Near the slow end of a servo's gear train, a wheel takes 13 N at its teeth from a 9-tooth steel pinion of module 0.3, 20° and +0.4 shift, at 4.8 mm centres and 2.56 to 1. It must turn a 10-tooth steel pinion of the same module, angle and shift on its own axis with 40 mN m at stall, whose turned-down teeth measure 3.0 mm over their tips. Heights start at the top of the output wheel below: the driving teeth reach from −0.75 to 1.6, a fixed thrust face lies at 1.7, and the output's collar, 4.4 mm across, stands 6.0 mm from the wheel's axis. It runs in grease, and 20,000 are needed a year by a shop that hobs down to module 0.3.

The ratio asks for 23 teeth. With the profile shifted in by 0.4 modules they measure 7.26 mm over the tips, which passes the output's collar with 0.17 mm to spare.

At 13 N on teeth this small, brass flanks would wear, so the wheel is 42CrMo4. The bar is bought heat-treated and not hardened after cutting, so the hole stays true. Module 0.3 is just within the hob's range. The blank is turned, broached, then hobbed on its own hole, which keeps the teeth concentric with the pinion, and blackened.

The face is 1.2 mm, from 0.3 above the output wheel to 0.2 below the thrust face. The hole copies the pinion's ten teeth, cut off at 3.0 mm across. Their flanks carry the 40 mN m, and the press fit only has to keep the two together. Both ends of the teeth are chamfered, which helps the wheel slide into mesh from above.

The model, in CadQuery:

```python
"""Third gear. z = 0 is its underside, 0.3 above the top of the output wheel."""

import math
import cadquery as cq

STAGES = [(0.15, 10, 43), (0.15, 12, 52), (0.3, 9, 23), (0.3, 10, 30)]
PRESSURE_ANGLE, SHIFTS = 20, [0.4, 0.65, 0.4, 0.4]  # pinions are shifted out and wheels in
PINION_ADDENDUM = 0.9  # modules; it leaves a land on the pinions' tips
DEDENDUM, PINION_DEDENDA = 1.25, [1.4, 1.25, 1.25, 1.25]  # modules
WHEEL_ADDENDA = [1, 0.95, 1, 1]  # modules
BACKLASH = [0.04, 0.04, 0.04, 0.03]  # for moulded centres
PINION_THINNING = [0.02, 0.015, 0.02, 0.015]  # the rest of the backlash comes off the wheels
TOOTH_CHAMFER = 0.12
STUB_TOOTH_H = 0.85
GEAR_3_FACE = 1.2


def polar(radius, angle):
    return radius * math.cos(angle), radius * math.sin(angle)


def tip_radius(stage, pinion=False):
    module, small, large = STAGES[stage]
    return module * (small / 2 + SHIFTS[stage] + PINION_ADDENDUM if pinion else large / 2 - SHIFTS[stage] + WHEEL_ADDENDA[stage])


def tooth_thinning(stage, pinion=False):
    return PINION_THINNING[stage] if pinion else BACKLASH[stage] - PINION_THINNING[stage]


def gear_outline(module, teeth, shift, thinning, tip_r, dedendum=DEDENDUM):
    """Involute spur teeth, the first one on +x. Each root is one round."""
    pitch_r, alpha, step = module * teeth / 2, math.radians(PRESSURE_ANGLE), 2 * math.pi / teeth
    base_r, root_r = pitch_r * math.cos(alpha), pitch_r - module * (dedendum - shift)
    thickness = module * (math.pi / 2 + 2 * shift * math.tan(alpha)) - thinning

    def half_angle(radius):
        roll = math.acos(min(1, base_r / radius))
        return thickness / (2 * pitch_r) + (math.tan(alpha) - alpha) - (math.tan(roll) - roll)

    foot_r = root_r + 0.25 * module  # the root is rounded within the tip clearance
    flank = [(r, half_angle(r)) for r in (foot_r + k / 4 * (tip_r - foot_r) for k in range(5))]
    foot = flank[0][1]

    # one tooth and the root after it, two points to an arc
    tooth = [(r, -a) for r, a in flank[1:]]
    tooth += [(tip_r, 0), *reversed(flank)]
    tooth += [(root_r, step / 2), (foot_r, step - foot)]

    outline = cq.Workplane("XY").moveTo(*polar(foot_r, -foot))
    for k in range(teeth):
        points = [polar(r, k * step + a) for r, a in tooth]
        for middle, end in zip(points[::2], points[1::2]):
            outline = outline.threePointArc(middle, end)
    return outline.close()


def pinion_outline(stage):
    module, teeth, _ = STAGES[stage]
    return gear_outline(module, teeth, SHIFTS[stage], tooth_thinning(stage, pinion=True), tip_radius(stage, pinion=True), PINION_DEDENDA[stage])


def wheel_outline(stage):
    module, _, teeth = STAGES[stage]
    return gear_outline(module, teeth, -SHIFTS[stage], tooth_thinning(stage), tip_radius(stage))


def root_radius(stage):
    """Of that stage's pinion."""
    module, teeth, _ = STAGES[stage]
    return module * (teeth / 2 + SHIFTS[stage] - PINION_DEDENDA[stage])


def stub_radius(stage):
    return root_radius(stage) + STUB_TOOTH_H * STAGES[stage][0]


def toothed_hole(stage, depth):
    """Takes the stub of that stage's pinion."""
    stub = cq.Workplane("XY").circle(stub_radius(stage)).extrude(depth)
    return pinion_outline(stage).extrude(depth).intersect(stub)


def turned(profile):
    """The body of revolution of a profile of (radius, z) that starts and ends at its end faces."""
    points = [(0, profile[0][1]), *profile, (0, profile[-1][1])]
    return cq.Workplane("XZ").polyline(points).close().revolve(360, (0, 0, 0), (0, 1, 0))


def chamfered_teeth(tip_r, foot, top):
    """The profile that breaks the ends of teeth between two heights; it passes outside their tips."""
    inner, outer, rise = tip_r - TOOTH_CHAMFER, tip_r + TOOTH_CHAMFER, 2 * TOOTH_CHAMFER
    return [(inner, foot), (outer, foot + rise), (outer, top - rise), (inner, top)]


def plain_wheel(stage, face):
    return wheel_outline(stage).extrude(face).intersect(turned(chamfered_teeth(tip_radius(stage), 0, face)))


result = plain_wheel(2, GEAR_3_FACE).cut(toothed_hole(3, GEAR_3_FACE))
```
